- Closes the non-return valve at the front of a plasticising screw: a loose ring slides back against this part and stops melt from flowing back.
- Datum: the screw's flat front face, on its axis.
- Screw: 35 mm core in a 40 mm barrel, with an M18 thread in its end.
- Screw tip: its 18 mm stud passes through the part, and its 21 mm shoulder clamps the part against the screw.
- Loose ring: 39.94 mm outside, 30 mm bore, flat rear face, 5 mm of travel.
- Room between screw and loose ring: up to 10 mm.
- Load: melt at 192 MPa on the ring's front, almost none behind it.
- Plastic melt up to about 300 °C, some of it abrasive.
- 1,500 a year, plus spares.

Melt pushes the loose ring back with 192 MPa on its 546 mm² end face, or 105 kN. It lands on the band between its own 30 mm bore and the seat's flat face, which is 34 mm across inside the chamfer. That band is 201 mm², so it bears about 520 MPa on every shot. H13 is hardened for this and keeps its strength at melt temperature. As a separate piece it can be renewed without touching the screw.

The outside is 35 mm, the same as the screw's core, so the melt channel keeps its depth past the joint. The hole is 18.1 mm, close on the stud to keep the seat central, and leaves the tip's 21 mm shoulder a ring to clamp on. It is 8 mm thick, turned with flat, parallel faces and a 0.5 mm chamfer outside, on the loose ring's side only. The edge on the screw's side is sharp, only deburred: the same chamfer there would leave a groove 0.5 mm deep round the joint, where melt can sit and char. So the seat must go on with its chamfer toward the loose ring.

The model, in build123d:

```python
"""Ring seat."""

from build123d import *

CORE = 35  # of the screw, at its front end
STUD = 18  # of the screw tip
THICKNESS = 8
ADD = Mode.ADD


def outline(points, radius=0):
    """A closed sketch; a third number on a point is that corner's radius."""
    with BuildSketch() as sketch:
        Polygon(*[p[:2] for p in points], align=None)
        for p in points:
            if r := p[2] if len(p) > 2 else radius:
                fillet(sketch.vertices().sort_by_distance((*p[:2], 0))[0], r)
    return sketch.sketch


def turned(profile, along="z", mode=ADD):
    """Revolves a half section, given as (radius, height)."""
    plane, axis = {"z": (Plane.XZ, Axis.Z), "x": (Plane.YX, Axis.X), "y": (Plane.XY, Axis.Y)}[along]
    revolve(plane.location * outline(profile), axis, mode=mode)


with BuildPart() as ring:
    hole, r, edge = (STUD + 0.1) / 2, CORE / 2, 0.5
    turned([(hole, 0), (r, 0), (r, THICKNESS - edge), (r - edge, THICKNESS), (hole, THICKNESS)])  # sharp against the screw, so that no groove holds melt

result = ring.part
```
